In a robot fingertip's joint this shaft ties the drive wheel to the fingertip's yoke and lets sensor leads cross the joint on its axis. Taking the joint's middle as zero, ears stand from 5.5 to 8.5 mm on both sides, each with a 4 × 9 × 2.5 mm ball bearing in it, flush with its inner face. The yoke's boss fills −1.8 to 1.8 mm and its collar goes on to 2.9 mm, where the wheel follows up to 5.5 mm. Both have bores for six round flutes of 1.6 mm radius, 4.8 mm over 4.1 mm, and must sit without play. A PTFE liner for a 3 mm bore goes into the wheel's end, from 8.5 to 5.5 mm, and a silicone bush sits behind it from 4 to 1 mm; one finger of the three has a second liner in the other end. Three fine gauge wires have to enter from the fingertip's side, 25° toward the finger's back, between the yoke and the ear at −5.5 mm. Peak torque is 0.31 N m; 30 shafts a year.

Yoke and wheel have to go on from one end, so the diameters only grow from that end up to a collar. A 4 mm journal comes first, then the fluted seat, then a 6 mm collar from −1.8 to −5.5 mm that stops the yoke, and last the second journal. The flutes' 4.1 mm root lies outside the journal, so wheel and yoke slide over it before they meet the seat. The seat is 0.015 mm oversize, which removes the play.

The 3 mm bore leaves 0.5 mm of wall in the journals. Torsion at the flutes' root is about 32 MPa at peak torque, which is low.

The gauge wires enter through a round 2.9 mm window in the middle of the collar, where the metal is thickest. It leaves 0.4 mm to each shoulder.

I turn it from 420 steel and harden it for the press fits. The journals are then ground and the flutes spark-finished.

The part in CadQuery (millimetres):

```python
"""Tip shaft. Z runs along the joint's axis toward the wheel, X away from the fingertip, Y to the finger's back."""

import math
import cadquery as cq

LEAD_IN = 0.3
K5 = 0.005  # journals stand this much over a bearing's bore
EAR_T = 3
JOURNAL_D = 4
FLUTES, FLUTE_R, FLUTE_ROOT, SPLINE_PRESS = 6, 1.6, 4.1, 0.015
SHAFT_BORE, WINDOW_D = 3, 2.9  # the way of the leads, its edges tumbled round
GAP = 5.5  # from the finger's line to an ear
SEAT_D = 4.8
BOSS_W = 3.6
COLLAR_D = 6


def polar(radius, degrees):
    return radius * math.cos(math.radians(degrees)), radius * math.sin(math.radians(degrees))


def shaft_outline():
    """From the wheel's end: journal, spline, collar, journal."""
    end, shoulder, r = GAP + EAR_T, GAP, (JOURNAL_D + K5) / 2
    seat, collar = (SEAT_D + SPLINE_PRESS) / 2, COLLAR_D / 2
    return [(r - 0.2, end), (r, end - LEAD_IN), (r, shoulder - 0.05), (seat, shoulder - 0.05 - LEAD_IN), (seat, -BOSS_W / 2), (collar, -BOSS_W / 2),
            (collar, -shoulder), (r, -shoulder), (r, LEAD_IN - end), (r - 0.2, -end)]


WINDOW_ANGLE, WINDOW_Z = 155, -(GAP + BOSS_W / 2) / 2

end = GAP + EAR_T
shaft = (
    cq.Workplane("XZ")
    .polyline([(SHAFT_BORE / 2, end), *shaft_outline(), (SHAFT_BORE / 2, -end)])
    .close()
    .revolve(360, (0, 0), (0, 1))
)

# What the spline lacks of a full circle; the shaft's is grown by its interference.
flutes = (
    cq.Workplane("XY", origin=(0, 0, -BOSS_W / 2))
    .polarArray(FLUTE_ROOT / 2 + FLUTE_R, 0, 360, FLUTES)
    .circle(FLUTE_R - SPLINE_PRESS / 2)
    .extrude(end + BOSS_W / 2)
)

window = (
    cq.Workplane(cq.Plane(origin=(0, 0, WINDOW_Z), xDir=(0, 0, 1), normal=(*polar(1, WINDOW_ANGLE), 0)))
    .circle(WINDOW_D / 2)
    .extrude(COLLAR_D)
)

result = shaft.cut(flutes).cut(window)
```
